- Job: closes the open end of a main bed tube on a woodworking machine, keeping dust and chips out.
- Tube: steel, 200 x 220 outside, 10 mm wall, inside corners of 10 mm radius, end sawn square.
- Datum: the tube's end face and its centre. At one end of each tube a flat bar crosses that face from 55 to 95 mm above the centre, so nothing may stand past the end.
- The bed is stress-relieved at 600 °C and painted with this part in place. Threaded holes in the tube let the air out.
- Load: only knocks from feet and pallet trucks.
- Needed: 800 a year.

The bar across the tube's end rules out a lid that overlaps it, so the cap sits inside the bore with its outer face flush. It must survive 600 °C and join the tube for good, which points to weldable steel: S235 plate, cut by laser and welded round the edge. The bead stands past the tube's end, so it is ground flush before the bar goes on.

A cap cut to the bore itself, 180 x 200 with 10 mm corners, has no clearance, and cold-formed tube with this wall may have inside corners of up to 20 mm radius, which such a cap fouls by 4 mm. Nearly every cap would need its edge dressed. So the outline is 178 x 198 with 15 mm corners. The weld fills the gap, which is 1 mm along the sides and up to 3.5 mm in the corners. Only a tube near the small end of its tolerance, or with inside corners rounder than 18 mm, needs the cap's edge dressed. The plate is 6 mm thick, enough to take a weld to the 10 mm wall without burning through. It needs no holes, since the tube vents itself through its threads.

The model, in build123d:

```python
"""Side cap. Its inner face lies on z = 0; its outer face, at z = 6, is flush with the tube's end."""

from build123d import *

def pair(half, middle=0):
    return [middle - half, middle + half]


SIDE_W = 200
SIDE_H = 220
SIDE_WALL = 10
CAP_T = 6
CAP_GAP = 1  # along each side of the bore; the weld fills it
CAP_CORNER_R = 15  # the tube's inside corners may be rounder than their nominal 10


def outline(points, radius=0):
    with BuildSketch() as sketch:
        Polygon(*points, align=None)
        if radius:
            fillet(sketch.vertices(), radius)
    return sketch.sketch


def panel(xs, ys, radius=3):
    """A rectangle between these pairs of coordinates, with its corners eased."""
    return outline([(xs[0], ys[0]), (xs[1], ys[0]), (xs[1], ys[1]), (xs[0], ys[1])], radius)


w = SIDE_W
h = SIDE_H
wall = SIDE_WALL
t = CAP_T

with BuildPart() as part:
    extrude(panel(pair(w / 2 - wall - CAP_GAP), pair(h / 2 - wall - CAP_GAP), CAP_CORNER_R), t)

result = part.part
```
